This part is the side of an open discharge cup in a vacuum ion source, and it carries the cup at its mouth. Heights are from the underside of the cup's closing disc, on the common axis.

- Closing disc: fused quartz, 194 mm across, top face at 4 mm. Its upper edge is bevelled 2.5 mm at 45°, down to 1.5 mm. The two must become one body without crevices.
- Retainer: flat ring at 82 mm; needs a face at least 5 mm wide.
- Seat round the mouth end: 200.5 mm bore, steel, growing 1 mm when hot.
- Spring fingers push up towards the retainer with 50 N in all, at worst 25 N on 10 mm of edge. They need 2.5 mm of overhang, 1 mm of it flat.
- Clear bore at least 165 mm; mass at most 0.5 kg.
- 500 °C continuously, in argon or oxygen plasma. An RF field must pass through.
- 500 a year.

The disc is fused quartz and the join may hold no crevice, so this part is the same glass, flame-welded to it. It passes RF and bears 1,100 °C.

I start from 194 × 4 mm tube, sawn square. It matches the disc's edge and thickness, so both heat alike. The part weighs 0.43 kg; a 5 mm wall would exceed 0.5 kg.

The rim is tooled from the tube's end on the glass lathe, then ground to 200 × 3 mm. That leaves 0.25 mm a side in the cold seat. The overhang is 3 mm, with 1.7 mm flat between a 0.8 mm neck radius and a 0.5 mm chamfer. The top flat is 6 mm wide. On a tube 1 mm undersize, bending is 25 × 2.2 / (10 × 3² / 6) = 3.7 MPa, or 5.5 MPa with 1.5 for the notch, against 6.8 MPa allowed.

The weld's filler belongs to this part: flush in the disc's bevel outside, and a 2 mm fillet inside.

The model, in build123d:

```python
"""Wall. A square-cut length of tube with the rim at its mouth. The weld's filler is drawn with it."""

from build123d import *

RIM_D = 200  # no flange standard; it alone centres the cup, in the source's spacer ring
RIM_T = 3  # between the source's spring fingers and its retainer
BODY_D = 194  # the tube as drawn, within 1; nothing fits on it
HEIGHT = 82
WALL_T = 4
FLOOR_T = 4
CORNER_R = 2  # inside, from floor to wall: the weld's fillet, as the flame leaves it
CHAMFER = 0.5  # on every free edge, against chipping
NECK_R = 0.8  # under the rim
ROOT = 1.5  # the land on which the tube's square end butts against the floor
BORE_D = BODY_D - 2 * WALL_T
LEDGE_Z = HEIGHT - RIM_T
BEVEL = WALL_T - ROOT  # 45 degrees round the floor: opens the seam to flame and filler rod
SEAM_Z = FLOOR_T - BEVEL


def circles(builder, d):
    """The round edges of this diameter, lowest first."""
    rounds = builder.edges().filter_by(GeomType.CIRCLE)
    return rounds.filter_by(lambda edge: abs(2 * edge.radius - d) < 0.01).sort_by(Axis.Z)


with BuildPart() as wall:
    with BuildSketch(Plane.XY.offset(FLOOR_T)):
        Circle(BODY_D / 2)
    extrude(amount=LEDGE_Z - FLOOR_T)
    with BuildSketch(Plane.XY.offset(LEDGE_Z)):
        Circle(RIM_D / 2)
    extrude(amount=RIM_T)
    Hole(BORE_D / 2)
    fillet(circles(wall, BODY_D).last, NECK_R)
    chamfer([circles(wall, BORE_D).last, *circles(wall, RIM_D)], CHAMFER)
    with BuildSketch(Plane.XZ):  # the filler: flush in the groove outside, a fillet inside
        Polygon((BODY_D / 2 - BEVEL, FLOOR_T), (BODY_D / 2, SEAM_Z), (BODY_D / 2, FLOOR_T), align=None)
        with Locations((BORE_D / 2 - CORNER_R, FLOOR_T + CORNER_R)):
            Rectangle(CORNER_R, CORNER_R, align=(Align.MIN, Align.MAX))
            Circle(CORNER_R, mode=Mode.SUBTRACT)
    revolve(axis=Axis.Z)

result = wall.part
```
